- Clamps a resolver's rotor against a shoulder on a motor shaft, under one M6 bolt with a 10 mm head, 6 high.
- Datum: the resolver rotor's rear face. The rotor has a 17 bore and is 33 outside. The shaft ends 0.5 mm inside that face.
- A cover lies 11 mm behind the face, and a fixed cable leaves 19 mm from the axis.
- The resolver senses a weak magnetic field, which the clamp must not disturb.
- Turns at up to 3,000 rpm; 3,000 a year.

The bolt head is smaller than the resolver's bore, so something has to spread its pull onto the rotor's face. It must also be non-magnetic, which leads to austenitic stainless. Grade 303 cuts freely, and the washer is turned, drilled and parted from bar in one go.

It is 23 across, with a 0.5 mm chamfer on the bearing side, so it bears on a ring from 17 to 22. The shaft stops 0.5 short of that face, so the bolt clamps the rotor and not the shaft. The outside stays 7.5 mm clear of the cable.

At 3 thick, washer and bolt head together stand 9 high, 2 mm short of the cover. The 6.6 hole clears the M6 bolt.

The washer can't take that bolt's full pull. From the middle of the head's seat, 8.3 across, to the rotor's bore it spans 4.35 mm, and its section across the hole is (23 - 6.6) x 3² / 6 = 24.6 mm³. The usual 10 N m pulls with about 8,300 N and bends it to 8,300 x 4.35 / π / 24.6 = 470 MPa, where soft 303 yields at about 190, so it would dish for good. Tighten the bolt to 3 N m, with threadlocker: that gives 2,500 N and 140 MPa, and is ample for so light a rotor.

The part in CadQuery (millimetres):

```python
"""End washer."""

import cadquery as cq

LEAD_IN = 0.5
END_WASHER_D, END_WASHER_T = 23, 3
CLEARANCE = {3: 3.4, 4: 4.5, 5: 5.5, 6: 6.6}

washer = (
    cq.Workplane("XY")
    .circle(END_WASHER_D / 2)
    .extrude(END_WASHER_T)
    .faces("<Z")
    .edges()
    .chamfer(LEAD_IN)
    .cut(cq.Workplane("XY").circle(CLEARANCE[6] / 2).extrude(END_WASHER_T))
)

result = washer
```
